This carrier collects the torque of three planets and hands it to the sun gear of the next stage in a gear motor. It has no bearing; it floats and finds its centre in mesh, at 12 rpm in grease.

Take the datum at the front thrust face, rearward positive. A thrust washer 0.8 mm thick with a 31 mm bore lies against that face, and the next stage's plate begins at -0.9 mm. The planets begin at 6.1 mm and are 14 mm wide, on three 10 mm h5 pins at 24 mm radius, held by you alone. The sun comes from the front. Its rear end is a 24-tooth external spline made from its own teeth: module 1, 20 degrees, shift +0.3, topped to 25.2 mm. The ring gear round you has a 70 mm bore.

Torque is 79 Nm, or 118 Nm at peak, both ways. Build 2,000 a year.

A plain disc does this job: 68 mm across, so it floats 1 mm clear of the ring's tips, and 6 mm thick, which leaves the planets 0.1 mm.

The pins stick out from one side. At peak each carries 118 / (3 × 0.024) = 1.6 kN, about 10 mm from the middle of its hole, and the pressure at the hole's edge reaches roughly 300 MPa. Tempered 42CrMo4 takes that without hardening, so the holes can be reamed to 9.97 mm and the pins pressed in.

The sun's spline is broached through the centre, with the fit tight on the major diameter, 25.18 mm against 25.2 mm, so that it centres the sun. A boss 30 mm across and 0.7 mm high lengthens the spline to 6.7 mm. It fits inside the washer's bore and stays below the washer's thickness, so the washer takes the thrust. Between spline and pin holes 6.4 mm of steel remains.

CAD program (FreeCAD, mm):

```python
"""Third carrier."""

import FreeCAD as App
import Part
from FreeCAD import Vector
from math import acos, cos, degrees, pi, radians, sin, tan

PRESS = 0.02
PIN_PRESS = 0.03  # off the reamed hole for an h5 pin
EDGE = 0.3
LEAD_IN = 0.5
MODULE = 1
PRESSURE_ANGLE = 20
SHIFT = 0.3
BACKLASH = 0.04
THIRD = dict(sun=24, planet=24, count=3, pin=10)
FOURTH = dict(sun=24)
CARRIER_D = 68
CARRIER_T = 6
CARRIER_BOSS_D, CARRIER_BOSS_H = 30, 0.7
SPLINE_PLAY = 0.02


def polar(r, angle):
    return Vector(r * cos(radians(angle)), r * sin(radians(angle)), 0)


def orbit(stage):
    """Radius of the planets' pins."""
    return MODULE * (stage["sun"] + stage["planet"]) / 2


def tip_d(teeth, shift):
    return MODULE * (teeth + 2 + 2 * shift)


def spline_d(teeth, shift):
    """Minor and major diameter of a spline that is a gear's own teeth, topped."""
    return MODULE * (teeth - 0.8), tip_d(teeth, shift) - 1.4 * MODULE


def chamfered(corners):
    """A turned section as points in the XZ plane."""
    plain = [Vector(c[0] / 2, 0, c[1]) for c in corners]
    points = []
    for i, corner in enumerate(corners):
        here, neighbours = plain[i], (plain[i - 1], plain[(i + 1) % len(plain)])
        points += [here + (n - here).normalize() * corner[2] for n in neighbours] if len(corner) > 2 else [here]
    return points


def half_section(corners):
    points = chamfered(corners)
    return Part.Face(Part.makePolygon(points + points[:1]))


def involute_angle(teeth, shift, r, thinner):
    """Half the angle that a tooth spans at radius r, in degrees."""
    pitch_r, alpha = MODULE * teeth / 2, radians(PRESSURE_ANGLE)
    roll = acos(min(pitch_r * cos(alpha) / r, 1))
    half = MODULE * (pi / 4 + shift * tan(alpha)) - thinner / 2
    return degrees(half / pitch_r + tan(alpha) - alpha - tan(roll) + roll)


def inner_flank(teeth, shift, minor, major, play, steps=2):
    """One flank of an internal tooth space, as (radius, angle) from the minor diameter out."""
    radii = [(minor + (major - minor) * k / steps) / 2 for k in range(steps + 1)]
    return [(r, involute_angle(teeth, shift, r, -play)) for r in radii]


def toothed_bore(teeth, shift, minor, major, play):
    """A broached hole with internal teeth; a tooth space lies on +x."""
    flank, pitch = inner_flank(teeth, shift, minor, major, play), 360 / teeth
    one_pitch = [
        [(r, -a) for r, a in flank],
        [(major / 2, way * flank[-1][1]) for way in (-1, 0, 1)],
        flank[::-1],
        [(minor / 2, a) for a in (flank[0][1], pitch / 2, pitch - flank[0][1])],
    ]
    edges = [Part.Arc(*[polar(r, a + k * pitch) for r, a in arc]).toShape() for k in range(teeth) for arc in one_pitch]
    return Part.Face(Part.Wire(edges))


def hub_spline(teeth, shift):
    """The spline in a carrier; it is tight on the major diameter."""
    minor, major = spline_d(teeth, shift)
    return teeth, shift, minor, major - PRESS, SPLINE_PLAY - BACKLASH


def carrier_section(driven):
    bore = hub_spline(driven["sun"], SHIFT)[2]
    return [(bore, -CARRIER_BOSS_H, LEAD_IN), (CARRIER_BOSS_D, -CARRIER_BOSS_H), (CARRIER_BOSS_D, 0), (CARRIER_D, 0, LEAD_IN), (CARRIER_D, CARRIER_T, LEAD_IN), (bore, CARRIER_T, EDGE)]


stage, driven = THIRD, FOURTH

disc = half_section(carrier_section(driven)).revolve(Vector(0, 0, 0), Vector(0, 0, 1), 360)

spline = toothed_bore(*hub_spline(driven["sun"], SHIFT))
spline.translate(Vector(0, 0, -CARRIER_T))
disc = disc.cut(spline.extrude(Vector(0, 0, 2 * CARRIER_T)))

for k in range(stage["count"]):
    place = polar(orbit(stage), k * 360 / stage["count"]) - Vector(0, 0, CARRIER_T)
    disc = disc.cut(Part.makeCylinder((stage["pin"] - PIN_PRESS) / 2, 3 * CARRIER_T, place))

result = disc
Part.show(result)
```
